The right-hand fine focus knob of a school microscope moves the stage 0.375 mm a turn and must show steps of 3 micrometres or finer against an index line on the coarse knob behind it, which ends at 25.4 mm radius. Measured outward from the coarse knob's end face, screw heads 5 mm wide on an 18 mm radius reach 1.7 mm, and a spring of 5.2 mm diameter works between a nylon washer at 0.1 mm and a 5.3 mm seat washer on the shaft at 4.6 to 5.1 mm. The 3 mm shaft has flats 2.2 mm apart and ends at 17.5 mm, with an M3 lock nut on a 7 mm washer that a 21 x 0.8 mm glued disc must hide; fingers apply about 5 N mm, pupils wipe the knob daily with 70% ethanol at 5 to 40 °C, and we need 20,000 a year.

Steps of 3 micrometres need at least 375/3 = 125 divisions; 150 give 2.5 micrometres each. On a 49 mm skirt they stand about 1 mm apart, which can be read by eye, and every tenth is longer. The skirt's edge runs 0.5 mm off the coarse knob, close to the index, and the skirt slopes up over the screw heads.

Injection moulding forms scale, grip and shaft hole together at 20,000 a year. ABS is the material; its resistance to daily ethanol is still to be tested. The grip is hollow from behind, so that skirt, grip and end wall are all about 2 mm thick. It has 32 flutes for the fingers.

The hole is 2.97 mm, a light press on the shaft, and its flats take the torque. The boss stops 0.8 mm short of the nylon washer, so that only the spring presses there. A pocket in the outer end gives access to the nut, and the disc lies in a shallow recess over it.

The part in CadQuery (millimetres):

```python
"""Right fine knob. Its skirt has a tick for each 2.5 micrometres, and its boss leaves the spring room.

z runs outward from 0.7 mm inside the coarse knob's end face. GEAR_COVER_Y, FINE_Y and FINE_STEP
count from the middle of the microscope's arm, where that face lies at 58.
"""

from math import cos, radians, sin
import cadquery as cq

PLATE_T, SHIM_T = 1.5, 0.5
GEAR_COVER_Y = 56.1
KNOB_FILLET = 1  # where the hollow meets the end wall, and where the grip meets the skirt
FINE_Y, FINE_L, FINE_HUB, FINE_SKIRT, FINE_GAP, FINE_TICKS, CAP_D, CAP_T = 57.3, 27.5, 12.5, 49, 1.2, 150, 21, 0.8
FINE_D = 3
FINE_FLATS = 2.2
FINE_STEP = 62.6
THRUST_Y = GEAR_COVER_Y + PLATE_T + SHIM_T


def flutes(count, d, radius, z, lean):
    """Round grooves of a grip; they start at radius and lean inward toward z[1]."""
    way = (-sin(radians(lean)), 0, cos(radians(lean)))
    flute = cq.Workplane(cq.Plane((radius, 0, z[0]), (0, 1, 0), way)).circle(d / 2).extrude(z[1] - z[0]).val()
    return cq.Workplane().newObject([flute.rotate((0, 0, 0), (0, 0, 1), (k + 0.5) * 360 / count) for k in range(count)])


def flatted(d, flats, length):
    """A round with two flats."""
    return (
        cq.Workplane().circle(d / 2).extrude(length)
        .intersect(cq.Workplane().rect(flats, 2 * d).extrude(length))
    )


def make_left_fine_knob():
    boss, seat, waist = THRUST_Y - FINE_Y, FINE_STEP + SHIM_T - FINE_Y, (13.6, 10)
    points = [
        (0, seat), (2.75, seat), (2.8, boss), (4.3, boss), (4.5, FINE_HUB - 3.5), (6.5, FINE_HUB - 1.5),
        (6.8, FINE_L - 2.8), (10.1, FINE_L - 2.8), (11.5, 9), (22.4, 1.8), (22.5, FINE_GAP),
        (FINE_SKIRT / 2, FINE_GAP), (FINE_SKIRT / 2 - 0.1, 3), waist, (12, FINE_L),
        (CAP_D / 2 + 0.15, FINE_L), (CAP_D / 2 + 0.1, FINE_L - CAP_T), (5, FINE_L - CAP_T),
        (4.6, FINE_HUB), (0, FINE_HUB),
    ]
    corners = cq.selectors.StringSyntaxSelector(">>Y[-3]") + cq.selectors.NearestToPointSelector((*waist, 0))
    section = cq.Sketch().polygon([*points, points[0]]).vertices(corners).fillet(KNOB_FILLET)
    return (
        cq.Workplane("XZ").placeSketch(section).revolve(360, (0, 0, 0), (0, 1, 0))
        .cut(flutes(32, 1.8, 13.9, (11, FINE_L + 1), 5))
        .cut(flatted(FINE_D - 0.03, FINE_FLATS, FINE_HUB))
    )


def tick(length):
    return (
        cq.Workplane(skirt).workplane(offset=-0.15).center(-0.5, 0)
        .box(length + 0.5, 0.3, 0.35, centered=(False, True, False))
        .val()
    )


skirt = cq.Plane((FINE_SKIRT / 2 - 0.1, 0, 3), (-10.8, 0, 7), (7, 0, 10.8))
short, long = tick(2), tick(3.5)
ticks = cq.Workplane().newObject(
    [(short if k % 10 else long).rotate((0, 0, 0), (0, 0, 1), k * 360 / FINE_TICKS) for k in range(FINE_TICKS)]
)

result = (
    make_left_fine_knob()
    .cut(cq.Workplane().circle(10 / 2).extrude(THRUST_Y - FINE_Y + 0.8))
    .cut(ticks)
)
```
